- Job: the pivot of a lever that lifts a mower's cutting deck. It must turn with the lever, so that wear stays in the bushes.
- Datum: inner end face of a fixed boss, 62 mm long. Distances run outboard.
- The boss holds two bronze bushes, bore 20 mm and 20 mm long. Their flanges stand 3 mm out of each end, so their faces lie at −3 and 65 mm.
- The lever is 10 mm thick, from 65.5 to 75.5 mm. Its hole is 20.2 mm with two flats 15.25 mm apart.
- An M8 × 20 screw with a 2 mm washer holds the lever on from outside.
- Load, with the deck caught at its lowest and the actuator at its full 3,000 N: a link pulls the lever down with 2,100 N at 84.5 mm, and a tie bar pushes it forward with 1,500 N at 47 mm. It swings through 65°.
- Outdoors, dusty and wet.
- 400 a year, two in each mower.

The screw holds the outer end, so the stub has a head at the inner one: 30 mm across and 5 thick, 0.5 mm clear of the bush's flange. It is turned in one piece from C45 bar.

The shank is 19.95 mm, which gives 0.05 mm of play in the bushes. Two milled flats, 15 mm apart, make it turn with the lever. They are 9.5 mm long, so the shank ends 0.5 mm inside the lever's outer face and the washer clamps the lever, not the stub.

The link's pull acts 29.5 mm beyond the outer bush's middle: 2,100 × 29.5 = 62 N m. The tie bar's push, 8 mm from there, adds little. The M8 thread runs 24 mm deep and passes through that section, leaving 759 mm³ and about 83 MPa. The stub is zinc plated, with its running surface masked to keep the fit.

The part in OpenSCAD (millimetres):

```openscad
// Lever stub. z points outboard from the head's face toward the bush, which lies 3.5 inboard of the boss's inner end face.
// LEVER_Y and BOSS_IN are measured from the mower's middle.

$fn = 96;
eps = 0.01;

SIDES = [-1, 1];
PITCH = 1.25;  // of the M8 thread
LEAD_IN = 0.5;
PLATE = 10;  // the lever's thickness
LEVER_Y = 437.5;
PIVOT_D = 20;
PIVOT_FLATS = 15;
PIVOT_BUSH = [20, 26, 20, 32, 3];  // bushes: bore, outside, length, flange, its thickness
RUN = 0.05;  // play of a pin in its bush
BOSS_IN = 372;

END_THREAD = 24;  // depth of a shaft's tapped end
END_DRILL = 30;  // depth of its core hole

SHAFT_END = LEVER_Y + PLATE - 0.5;
STUB_HEAD_Y = BOSS_IN - PIVOT_BUSH[4] - 0.5;
STUB_HEAD_D = 30;
STUB_HEAD_T = 5;

length = SHAFT_END - STUB_HEAD_Y;

// The room of a blind tapped hole that goes down from z = 0.
module tapped_end(d, pitch) {
    core = (d - pitch) / 2;
    rotate_extrude()
        polygon([
            [0, eps],
            [0, -END_DRILL - core * tan(31)],
            [core, -END_DRILL],
            [core, -END_THREAD],
            [d / 2, -END_THREAD],
            [d / 2, eps]
        ]);
}

// What is cut from a shaft's end at z = 0: two flats and a tapped hole.
module lever_seat() {
    depth = SHAFT_END - LEVER_Y;
    for (u = SIDES)
        translate([u * (PIVOT_FLATS + 10) / 2, 0, (eps - depth) / 2])
            cube([10, PIVOT_D, depth + eps], center = true);
    tapped_end(8, PITCH);
}

// The turned piece: shaft and head, with a lead-in at both ends.
module turned() {
    r = (PIVOT_D - RUN) / 2;
    head_r = STUB_HEAD_D / 2;
    rotate_extrude()
        polygon([
            [0, -STUB_HEAD_T],
            [head_r - LEAD_IN, -STUB_HEAD_T],
            [head_r, -STUB_HEAD_T + LEAD_IN],
            [head_r, 0],
            [r, 0],
            [r, length - LEAD_IN],
            [r - LEAD_IN, length],
            [0, length]
        ]);
}

difference() {
    turned();
    translate([0, 0, length])
        lever_seat();
}
```
